This is the flat frame of a prosthetic palm, 120 a year. Places are (across, up) from the middle of its foot, in mm. Four finger drives have forks 10.6 wide on knuckles at (-27.3, 97), (-5.7, 100), (15.6, 95.9) and (36.7, 90.5), leaning 0, 2, 4 and 6° outward. Their M2 screws lie 15.2 and 19.6 below the knuckles. Five brackets, the outer two 7.6 wide and the others 10, stand at (-36.7, 98), (-16.5, 100), (4.9, 98), (26.2, 93.5) and (46.1, 89.5), leaning 0, 1, 3, 5 and 6°, with M2 screws 7 below and 5 above. The board's M2 screws are at (±22.5, 14) and (±22.5, 61); its plugs need ±23.2 across, from 22.7 to 50.3 up. Covers screw on, M2 at (45.4, 67), (-35.5, 64), (-16.7, 66), (23.8, 67), (±13, 14.5), M2.5 at (30.5, 36.3), (22.5, 6.3), (-20.5, 4.5), (-31.5, 51). The wrist's tab, 30 wide with a 1.5 root round, takes M3 at (±8.5, 5.3) and 2.5 N m.

Everything here screws to one plane, so a flat plate is enough. I cut it by laser from 3 mm 6061-T6, then drill and tap it in a jig. Three millimetres gives the M2 threads seven turns.

A window of 54 × 35 mm lets the board's plugs through from behind. The strips beside it are the weak section. Together they are at least 20 mm wide, so 2.5 N m gives at most 2.5 / (20 × 3² / 6 mm³) = 83 MPa, well under the alloy's yield.

At the top the plate is a comb. Slots 11.2 mm wide run 13 mm below each knuckle and clear the forks, and the teeth between them back the brackets over their full height. The rim widens from 51 mm at the foot to 89 mm below the knuckles.

The foot is notched 1.7 mm deep over the tab's width, so that the plate stands clear of the round at the tab's root.

The part in CadQuery (millimetres):

```python
"""Chassis. Lies flat: X is across and Y is up, with the middle of its foot at (0, 110). Z runs from its back face toward the palm."""

import cadquery as cq

AXLE_L = 11
MOTOR_Z = -13
FOOT_SCREWS = (-15.2, -19.6)
FIT = 0.2
INDEX_AT, FINGER_PITCH, SPLAY, KNUCKLE_STEPS = (-27.3, 207), 21.5, 2, (3.4, -3, -3.5)
CHASSIS_T = 3
BRACKET_W, END_BRACKET_W, BRACKET_HEIGHTS = 10, 7.6, (208, 210, 208, 203.5, 199.5)
BRACKET_TOP = 11
BRACKET_SCREWS = (-7, 5)
BRACKET_SHOULDER = 3
RIM = ((110, -25.5, 25.5), (118, -31.8, 30.5), (126, -36, 34.5), (140, -39.2, 40.6), (154, -40.1, 44.7), (170, -40.1, 47.6), (186, -40.1, 49.3))
WINDOW, WINDOW_Z, WINDOW_BAY = (54, 35), 146.5, (-12, 18.5, 177)
PALM_SCREWS = ((45.4, 177), (-35.5, 174))
BACK_SCREWS = ((-16.7, 176), (23.8, 177), (-13, 124.5), (13, 124.5))
HEEL_SCREWS, HEEL_CORNER_SCREW = ((30.5, -13, 146.3), (22.5, -13, 116.3), (-20.5, -13, 114.5)), (-31.5, -8, 161)
DISC_SCREWS = ((-8.5, 115.3), (8.5, 115.3))
UPSTAND = (15, 17, 120)
UPSTAND_ROOT = 1.5
BOARD_Z = 147.5
BOARD_HOLES = [(x, y) for x in (-22.5, 22.5) for y in (-23.5, 23.5)]
CLEAR = {1.6: 1.8, 2: 2.2, 3: 3.4}  # clearance holes


def pos(x, y):
    return cq.Location((x, y, 0))


HALF_SPLAY = cq.Location((0, 0, 0), (0, 0, 1), -SPLAY / 2)


def knuckle_frames():
    frames = [pos(*INDEX_AT)]
    for step in KNUCKLE_STEPS:
        frames.append(frames[-1] * HALF_SPLAY * pos(FINGER_PITCH, step) * HALF_SPLAY)
    return frames


def seen_from_front(frame, points):
    return [(frame * pos(x, y)).toTuple()[0][:2] for x, y in points]


KNUCKLES = knuckle_frames()
END_OFFSET = (AXLE_L + END_BRACKET_W) / 2 + 0.15
BRACKETS = [KNUCKLES[0] * pos(-END_OFFSET, 0), *[k * HALF_SPLAY * pos(FINGER_PITCH / 2, 0) for k in KNUCKLES[:3]], KNUCKLES[3] * pos(END_OFFSET, 0)]
BRACKETS = [b * pos(0, z - b.toTuple()[0][1]) for b, z in zip(BRACKETS, BRACKET_HEIGHTS)]
BRACKET_WIDTHS = (END_BRACKET_W, BRACKET_W, BRACKET_W, BRACKET_W, END_BRACKET_W)

CHASSIS_M2 = [*[p for b in BRACKETS for p in seen_from_front(b, [(0, z) for z in BRACKET_SCREWS])], *[p for k in KNUCKLES for p in seen_from_front(k, [(0, z) for z in FOOT_SCREWS])],
              *[(x, BOARD_Z + y) for x, y in BOARD_HOLES], *PALM_SCREWS, *BACK_SCREWS]
CHASSIS_M25 = [(x, z) for x, _, z in (*HEEL_SCREWS, HEEL_CORNER_SCREW)]

left, right = [(r[1], r[0]) for r in RIM], [(r[2], r[0]) for r in RIM]
comb = []
for k, (bracket, width) in enumerate(zip(BRACKETS, BRACKET_WIDTHS)):
    low = BRACKET_TOP - BRACKET_SHOULDER * 0.6
    corners = [(-width / 2, low), (-width / 2 + BRACKET_SHOULDER * 0.6, BRACKET_TOP)] if k == 0 else [(-width / 2, BRACKET_TOP)]
    corners += [(width / 2 - BRACKET_SHOULDER * 0.6, BRACKET_TOP), (width / 2, low)] if k == len(KNUCKLES) else [(width / 2, BRACKET_TOP)]
    comb += seen_from_front(bracket, corners)
    if k < len(KNUCKLES):
        half = AXLE_L / 2 + 0.1
        comb += seen_from_front(KNUCKLES[k], [(-half, 0), (-half, MOTOR_Z), (half, MOTOR_Z), (half, 0)])

foot, notch, high = RIM[0][0], UPSTAND[0] + UPSTAND_ROOT + FIT, UPSTAND_ROOT + FIT  # it stands astride the round at the tab's root
part = (
    cq.Workplane("XY")
    .moveTo(*left[0])
    .threePointArc(left[1], left[2])
    .threePointArc(left[3], left[4])
    .polyline([*comb, right[6]], includeCurrent=True)
    .threePointArc(right[5], right[4])
    .threePointArc(right[3], right[2])
    .threePointArc(right[1], right[0])
    .polyline([(notch, foot), (notch - high, foot + high), (high - notch, foot + high), (-notch, foot)], includeCurrent=True)
    .close()
    .extrude(CHASSIS_T)
)

window = cq.Workplane("XY").center(0, WINDOW_Z).rect(*WINDOW).extrude(CHASSIS_T).edges("|Z").fillet(3)
x0, x1, top = WINDOW_BAY
bay = (
    cq.Workplane("XY")
    .polyline([(x0, WINDOW_Z), (x1, WINDOW_Z), (x1, top), (x0, top)])
    .close()
    .extrude(CHASSIS_T)
    .edges("|Z and >Y")
    .fillet(5)
)
part = part.cut(window.union(bay))

for places, d in ((CHASSIS_M2, 2), (CHASSIS_M25, 2.5), (DISC_SCREWS, CLEAR[3])):
    part = part.faces(">Z").workplane(origin=(0, 0, CHASSIS_T)).pushPoints(places).hole(d)

result = part
```
